- Holds down the root of a glass-fibre leaf spring on an exoskeleton's foot.
- Datum: the axis of a 5 mm cross pin above the leaf; x runs forward along the leaf.
- Leaf: 16 mm wide. Its top lies 5 mm below the axis at x = 0 and rises evenly to 4 mm below it at x = 42, where the leaf ends. Behind x = −7 it bends freely.
- An M5 screw stands upright at x = 35, in a notch in the leaf's end.
- The holder's ears, which carry the pin, are 16.2 mm apart.
- Load: the leaf pushes up at the pin with about 1.8 kN each stride, and 5.4 kN in a stumble.
- The fibres must not be crushed or notched. Four a year.

A bare 5 mm pin would press on the laminate along a line. The pad turns that into an area: even if only the 10.5 mm under the boss carry it, 5400 / (10.5 × 16) = 32 MPa.

It is milled from 7075, since the pin bears on it with 5400 / (5 × 16) = 68 MPa. The width is 16 mm, to slip between the ears. The underside follows the leaf's slope from x = −7 to 42, so the pad lies flat on the wedge and keeps it from drawing out backwards. Its rear lower edge has a 1.5 mm radius, because the leaf starts to bend there.

A boss round the 5.1 mm pin hole leaves 2.4 mm of metal above and below it. Ahead of the boss the pad thins to a plate, 2.5 mm at its end, with a 5.5 mm hole for the screw.

The model, in CadQuery:

```python
"""Spring pad. Spreads the cross pin's load over the leaf, and holds its wedge down. The pin's axis, the brief's datum, lies at x = 0, z = 34.5."""

import math
import cadquery as cq

SIDES = RIGHT, LEFT = -1, 1
Z = cq.Vector(0, 0, 1)
CLEAR = {3: 3.4, 4: 4.5, 5: 5.5, 6: 6.6}         # clearance holes
LEAD_IN = 0.4
CORNER = 2.5
HOLDER_X = (-7, 42)
HOLDER_FLOOR = 18
HOLDER_PIN_D = 5
SPRING_W = 16
SPRING_TAIL, SPRING_TAIL_T, SPRING_SCREW_X = 42, 12.5, 35  # a wedge that the pad holds, and the screw in its notch
SPRING_TAPER = [(0, 11.5), (40, 9), (110, 7), (185, 4.5)]  # run from the cross pin, and thickness
SPRING_PAD_T, SPRING_PAD_R = 2.5, 5
GAUGE = 1e-6


def rounded(plane, *corners):
    """A closed profile through corners (x, y), or (x, y, radius) where they are rounded."""
    points, ends = [cq.Vector(*c[:2]) for c in corners], []
    for k, corner in enumerate(corners):
        at, radius = points[k], corner[2] if len(corner) > 2 else 0
        back, on = (points[k - 1] - at).normalized(), (points[(k + 1) % len(points)] - at).normalized()
        half = back.getAngle(on) / 2
        run = radius / math.tan(half)
        middle = at + (back + on).normalized() * (radius / math.sin(half) - radius) if radius else None
        ends.append((at + back * run, middle, at + on * run))
    here = ends[-1][2]
    profile = cq.Workplane(plane).moveTo(here.x, here.y)
    for start, middle, end in ends:
        if (start - here).Length > GAUGE:
            profile = profile.lineTo(start.x, start.y)
        if middle is not None:
            profile = profile.threePointArc((middle.x, middle.y), (end.x, end.y))
        here = end
    return profile.close()


def hole(body, at, along, d, depth, lead=0.0):
    """Drills the body, with a lead-in chamfer if one is given."""
    at, along = cq.Vector(at), cq.Vector(along)
    body = body.cut(cq.Workplane(obj=cq.Solid.makeCylinder(d / 2, depth, at, along)))
    if lead:
        body = body.cut(cq.Workplane(obj=cq.Solid.makeCone(d / 2 + lead, d / 2, lead, at, along)))
    return body


def cross_hole(body, x, z, d, width, lead=0.0):
    """A hole right through along y, chamfered at both mouths."""
    for side in SIDES:
        body = hole(body, (x, side * width / 2, z), (0, -side, 0), d, width / 2, lead)
    return body


SPRING_ROOT_V, SPRING_TAIL_V = HOLDER_FLOOR + SPRING_TAPER[0][1], HOLDER_FLOOR + SPRING_TAIL_T
HOLDER_PIN_V = SPRING_ROOT_V + SPRING_PAD_R

(rear, front), boss, top = HOLDER_X, SPRING_PAD_R, SPRING_TAIL_V + SPRING_PAD_T
heel, toe = (SPRING_ROOT_V + (SPRING_TAIL_V - SPRING_ROOT_V) * x / SPRING_TAIL for x in HOLDER_X)

pad = rounded(
    "XZ",
    (rear, heel, 1.5),
    (front, toe),
    (front, top, 1),
    (boss, top, CORNER),
    (boss, HOLDER_PIN_V + boss, 4),
    (-boss + 1, HOLDER_PIN_V + boss, 4),
    (rear, top, 2),
).extrude(SPRING_W / 2, both=True)
pad = cross_hole(pad, 0, HOLDER_PIN_V, HOLDER_PIN_D + 0.1, SPRING_W, LEAD_IN)
pad = hole(pad, (SPRING_SCREW_X, 0, top), -Z, CLEAR[5], 2 * SPRING_PAD_T)

result = pad
```
